We need a cover for the top of a rescue drone's hub, 60 a year. It keeps rain off the avionics, and crews must spot it from far away, after years of sun.

Heights are from the cover's rim, positions from the hub's centre. The rim follows the hub: 240 x 284 mm, corners cut at x + y = 193. It presses on a foam gasket there. Just inside, 2.8 mm in from that outline, the hub's lip stands 7 mm up. Eight posts with M3 threads stand at (±64, ±112) and (±103, ±60), their tops 13 mm up.

Under it are a flight controller, 64 x 78 mm with its plugs, in the middle and 30 mm high; a radio, 54 x 40 mm at y -88, 14 mm high; and a power module at y 95 with cables up to 27 mm high. Folded propeller blades pass 85 mm above the rim. The cover comes off for service and should be light.

A large, thin, light shell at 60 a year suits thermoforming: one tool for the inside, a trimmed rim, and holes drilled afterwards. ASA keeps its colour in the sun, and red shows up on rock and snow.

The wall is 1.6 mm, and 1.4 mm on the spine's flanks. The rim band leans in by 3°, so that the sheet leaves the tool, and above it the sides slope in at 50°. The band passes the top of the hub's lip with 0.8 mm to spare. A raised spine, about 90 mm wide on top, reaches 47 mm over the rim. It clears the controller, stiffens the sheet, and stays well under the folded blades. Toward nose and tail it falls by 32 mm, where the contents are lower.

At each post a dimple brings the sheet down onto the post's top. The screw then clamps solid material and can't bow the cover, and the posts set how far the gasket is squeezed. The 4 mm holes leave play for the forming tolerance. Rain stands in the dimples, so each screw needs a 7 mm nylon sealing washer under its head to close the hole.

The part in FreeCAD (millimetres):

```python
"""Canopy. The part's rim is at z = 0. The constants ending in _Z, CANOPY_TOP and CANOPY_KNEE count from the ground, 490 below the rim."""

import math
import FreeCAD as App
import Part
from FreeCAD import Vector

ARM_Z = 468
PLATE_T = 3.04
CLAMP_H = 20
TOP_PLATE_Z = ARM_Z + CLAMP_H
DECK_Z = TOP_PLATE_Z + PLATE_T
HUB_OUTLINE = (120, 142, 193)
HUB_CORNER = 8
CANOPY_Z, CANOPY_TOP, CANOPY_WALL, CANOPY_DRAFT = 490, 537, 1.6, 3
SPINE_HALF, SPINE_FOOT, SPINE_DROP = 45, 53, 32  # the raised spine falls by SPINE_DROP toward nose and tail
WING_Z, WING_DROP = 526, 25
CHEEK_Z, CHEEK_ANGLE, CANOPY_KNEE = 499.5, 50, 503.5
CANOPY_SCREWS, POST_H, DIMPLE_D, DIMPLE_T, CANOPY_HOLE = ((64, 112), (103, 60)), 12, 8.5, 1.6, 4


def corners(x, y):
    return [(-x, -y), (x, -y), (x, y), (-x, y)]


def outline(pieces):
    """A wire from pieces of two points (a line) or three (an arc)."""
    return Part.Wire([(Part.Arc(*p) if len(p) == 3 else Part.LineSegment(*p)).toShape() for p in pieces])


def octagon(size, z=0, inset=0, radius=HUB_CORNER):
    x, y, both = size[0] - inset, size[1] - inset, size[2] - inset * math.sqrt(2)
    half = [(x, x - both), (x, both - x), (both - y, y), (y - both, y)]
    points = [Vector(a, b, z) for a, b in half + [(-a, -b) for a, b in half]]
    radius = max(radius - inset, 1)
    turn = math.pi / 8  # half the turn at each corner
    arcs = []
    for i, point in enumerate(points):
        back = (points[i - 1] - point).normalize()
        ahead = (points[(i + 1) % 8] - point).normalize()
        inward = (back + ahead).normalize()
        reach = radius * math.tan(turn)
        arcs.append((point + back * reach, point + inward * (radius / math.cos(turn) - radius), point + ahead * reach))
    pieces = []
    for i, arc in enumerate(arcs):
        pieces += [arc, (arc[2], arcs[(i + 1) % 8][0])]
    return outline(pieces)


CANOPY_POSTS = [place for screw in CANOPY_SCREWS for place in corners(*screw)]


def rounding(corner, along, circle, offset):
    """Three points of the fillet between an arc of the circle and a line: on the arc, between, on the line.
    The offset is the radius, negative where the fillet's centre is below the profile."""
    normal = Vector(-along.z, 0, along.x)
    start = corner + normal * offset
    m = start - circle.Center
    b = m.dot(along)
    centre = start + along * (-b - math.sqrt(b ** 2 - m.dot(m) + (circle.Radius + offset) ** 2))
    on_arc = circle.Center + (centre - circle.Center) * (circle.Radius / (circle.Radius + offset))
    between = centre + (corner - centre).normalize() * abs(offset)
    return on_arc, between, centre - normal * offset


def crown_section(y, inset):
    """The canopy's top across the hub at y: the raised spine between two falling wings."""
    fall = (y / HUB_OUTLINE[1]) ** 2
    sink = inset * (1 + 0.1 * fall)
    top, wing = CANOPY_TOP - SPINE_DROP * fall - sink - CANOPY_Z, WING_Z - WING_DROP * fall - sink - CANOPY_Z
    half, foot = SPINE_HALF - inset / 4, SPINE_FOOT - inset / 4

    def flip(p):
        return Vector(-p.x, p.y, p.z)

    shoulder, crest = Vector(half, y, top - 2.5 + fall), Vector(0, y, top)
    root, middle, tip = Vector(foot, y, wing), Vector(100, y, wing - 11), Vector(130, y, wing - 24)
    bottom = Vector(130, y, -60)
    along = (root - shoulder).normalize()
    upper = rounding(shoulder, along, Part.Circle(flip(shoulder), crest, shoulder), -4)
    lower = rounding(root, along, Part.Circle(root, middle, tip), 4)[::-1]
    right = [upper, (upper[2], lower[0]), lower, (lower[2], middle, tip), (tip, bottom)]
    left = [[flip(p) for p in piece[::-1]] for piece in right[::-1]]
    return outline([(flip(upper[0]), crest, upper[0])] + right + [(bottom, flip(bottom))] + left)


def canopy_body(inset=0, below=0):
    knee, lean = CANOPY_KNEE - CANOPY_Z - 0.33 * inset, math.tan(math.radians(CANOPY_DRAFT))
    cheek_x, cheek_z, run = HUB_OUTLINE[0] - inset / math.sin(math.radians(CHEEK_ANGLE)), CHEEK_Z - CANOPY_Z, 50 / math.tan(math.radians(CHEEK_ANGLE))
    floor = DECK_Z + POST_H + (0 if inset else DIMPLE_T) - CANOPY_Z
    body = Part.makeLoft([octagon(HUB_OUTLINE, z, inset + by, HUB_CORNER + by) for z, by in ((-below, -below * lean), (knee, knee * lean), (knee + 50, knee * lean + run))], True, True)
    body = body.common(Part.makeLoft([crown_section(y, inset) for y in (-150, 0, 150)], True, False, False, 8))
    cheeks = [(cheek_x + run, cheek_z - 50), (cheek_x - run, cheek_z + 50)]
    cheeks += [(-x, z) for x, z in cheeks[::-1]]
    profile = Part.makePolygon([Vector(x, -150, z) for x, z in cheeks + cheeks[:1]])
    body = body.common(Part.Face(profile).extrude(Vector(0, 300, 0)))
    for x, y in CANOPY_POSTS:  # a dimple for each screw
        body = body.cut(Part.makeCone(DIMPLE_D / 2 + 0.8 * inset, DIMPLE_D / 2 + 0.8 * inset + 3, 15, Vector(x, y, floor)))
    if not inset:
        rims = [e for e in body.Edges if e.BoundBox.ZMin > floor + 0.5 and min(math.hypot(e.CenterOfMass.x - x, e.CenterOfMass.y - y) for x, y in CANOPY_POSTS) < DIMPLE_D]
        body = body.makeFillet(CANOPY_WALL, rims)
    return body


outside, inside = canopy_body(), canopy_body(CANOPY_WALL, 1)
canopy = outside.cut(inside)
for x, y in CANOPY_POSTS:
    canopy = canopy.cut(Part.makeCylinder(CANOPY_HOLE / 2, 30, Vector(x, y, 0)))

result = canopy
Part.show(result)
```
